Design a compound gear for the middle of a micro servo's train. It idles on a nickel-plated 1.2 mm shaft of bolt steel and rests on that shaft's 2.1 mm collar, whose top is the datum. Another gear closes the space at 3.95 mm. Housing walls stand 5.25 mm from the axis on three sides.

A pinion with nine teeth, module 0.25, 25° flanks and shift +0.35 drives it at 6.0 mm, with teeth from −0.3 to 1.45 mm. That pinion's own wheel, 9.6 mm across, lies under this gear and ends at −0.3 mm. The reduction is 39:9. It drives a zinc wheel of 30 teeth, module 0.3, 25°, shift −0.3, also at 6.0 mm, between 1.5 and 3.6 mm. The reduction there is 30:10.

Stalling the servo loads its output side with 19 N·mm. Speed reaches 1,000 rpm in both directions, in grease. Yearly quantity 200,000.

Here the torque outgrows plain nylon. 19 N·mm on the small pinion's 1.5 mm pitch radius is 13 N, for which I estimate 55 MPa in the roots. Damp nylon yields near 45; with 30% glass it holds about 110. So I mould both sets of teeth in one piece of glass-filled nylon.

The 39-tooth wheel is 10.1 mm across, which leaves about 0.2 mm to the walls. Its face is 1.1 mm and ends 0.35 mm below the zinc wheel. Above it, ten teeth run to a total height of 3.85 mm, so the gear floats by 0.05 mm at each end. Between their roots and the bore 0.6 mm of material remains.

The bore is 1.23 mm, with a small chamfer at its mouth. Three gates in a ring keep the wheel round, which matters more with glass, since the nylon then shrinks less along the fibres than across them. Their stubs lie in shallow wells in the underside.

CAD program (build123d, mm):

```python
"""Centre gear. Origin: the middle of its underside, which floats 0.05 mm above the shaft's collar."""

import math
from collections import namedtuple
from build123d import *

UPPER_SEAM = 15.7
LEAD_IN, SMALL_LEAD_IN = 0.3, 0.12
STEP_H = 0.5
Stage = namedtuple("Stage", "module pinion wheel angle shift short face")  # shift: + on the pinion, - on the wheel; short: off the pinion's tips, in modules
STAGES = [
    Stage(0.2, 9, 47, 20, 0.45, 0.08, 0.8),
    Stage(0.25, 9, 39, 25, 0.35, 0.11, 1.1),  # the larger pressure angle gives broader roots
    Stage(0.3, 10, 30, 25, 0.3, 0.05, 2.1),
    Stage(0.4, 7, 23, 25, 0.3, 0.12, 3.4),
]
BACKLASH, TIP_ROOM, ROOT_RISE = 0.1, 0.25, 0.2  # in modules; a wheel's root round rises this far past the pinion's tips
RUN_PLAY = 0.03
END_FLOAT, WHEEL_GAP = 0.05, 0.35  # at each thrust face, and between wheels that overlap
GATE_R, GATE_D, NYLON_GATES = 2.9, 0.7, 3
WELL_D, WELL_H, STUB_ROOM = 1.6, 0.3, 0.08  # each gate lies in a well in the wheel's underside
DECK_TOP = UPPER_SEAM + STEP_H
PIN_COLLAR_H = 0.15
BOTTOM_GEAR_Z = DECK_TOP + PIN_COLLAR_H + END_FLOAT
CENTRE_GEAR_Z = BOTTOM_GEAR_Z + STAGES[0].face + WHEEL_GAP
TOP_GEAR_Z = CENTRE_GEAR_Z + STAGES[1].face + WHEEL_GAP
OUTPUT_GEAR_Z = TOP_GEAR_Z + STAGES[2].face + WHEEL_GAP
SHAFT_D = 1.2
BORE_LEAD_IN = 0.1
UP = (Align.CENTER, Align.CENTER, Align.MIN)


def polar(radius, degrees):
    return radius * math.cos(math.radians(degrees)), radius * math.sin(math.radians(degrees))


def top_edges(part):
    return part.edges().group_by(Axis.Z)[-1]


def lead_in(d, size, opens):
    """The chamfer at the mouth of a hole that opens upward (1) or downward (-1)."""
    Cone(d / 2 + size, d / 2, size, rotation=(90 + 90 * opens, 0, 0), align=UP, mode=Mode.SUBTRACT)


def tip_radii(stage):
    """Of the pinion and of the wheel."""
    return stage.module * (stage.pinion / 2 + 1 + stage.shift - stage.short), stage.module * (stage.wheel / 2 + 1 - stage.shift)


def teeth(stage, wheel):
    """The involute outline of a stage's wheel or pinion, with round roots and a tooth on +X."""
    m, angle = stage.module, math.radians(stage.angle)
    count, shift = (stage.wheel, -stage.shift) if wheel else (stage.pinion, stage.shift)
    tip, mate = tip_radii(stage)[::-1] if wheel else tip_radii(stage)
    root = m * ((stage.pinion + stage.wheel) / 2 - TIP_ROOM) - mate
    foot = root + m * (TIP_ROOM + (ROOT_RISE if wheel else 0))
    base = m * count / 2 * math.cos(angle)
    thickness = m * (math.pi / 2 + 2 * shift * math.tan(angle) - BACKLASH / 2)

    def half(radius):
        roll = math.acos(min(base / radius, 1))
        return math.degrees(thickness / (m * count) + math.tan(angle) - angle - math.tan(roll) + roll)

    radii, step = [foot + (tip - foot) * k / 4 for k in range(5)], 360 / count
    with BuildSketch() as outline:
        with BuildLine():
            for middle in (k * step for k in range(count)):
                Spline(*(polar(r, middle - half(r)) for r in radii))
                ThreePointArc(*(polar(tip, middle + k * half(tip)) for k in (-1, 0, 1)))
                Spline(*(polar(r, middle + half(r)) for r in reversed(radii)))
                ThreePointArc(polar(foot, middle + half(foot)), polar(root, middle + step / 2), polar(foot, middle + step - half(foot)))
        make_face()
    return outline.sketch


def pinion_teeth(stage, height):
    """Chamfered at the upper end, which slides into mesh."""
    with BuildPart() as pinion:
        Cylinder(tip_radii(stage)[0] + SMALL_LEAD_IN, height, align=UP)
        chamfer(top_edges(pinion), LEAD_IN + SMALL_LEAD_IN)
        extrude(teeth(stage, wheel=False), height, mode=Mode.INTERSECT)
    return pinion.part


def well_depth(stage):
    return min(WELL_H, stage.face / 4)


def gate_wells(stage, count):
    """They keep the gates' stubs, drawn at their longest, off the wheel below."""
    with PolarLocations(GATE_R, count):
        Cone(WELL_D / 2, WELL_D / 2 - SMALL_LEAD_IN, well_depth(stage), align=UP, mode=Mode.SUBTRACT)
        with Locations((0, 0, STUB_ROOM)):
            Cylinder(GATE_D / 2, well_depth(stage), align=UP)


stage = 1
height = OUTPUT_GEAR_Z - END_FLOAT - CENTRE_GEAR_Z
axle = SHAFT_D
gates = NYLON_GATES

with BuildPart() as gear:
    extrude(teeth(STAGES[stage], wheel=True), STAGES[stage].face)
    add(pinion_teeth(STAGES[stage + 1], height))
    Cylinder((axle + RUN_PLAY) / 2, height, align=UP, mode=Mode.SUBTRACT)
    lead_in(axle + RUN_PLAY, BORE_LEAD_IN, -1)
    gate_wells(STAGES[stage], gates)

result = gear.part
```
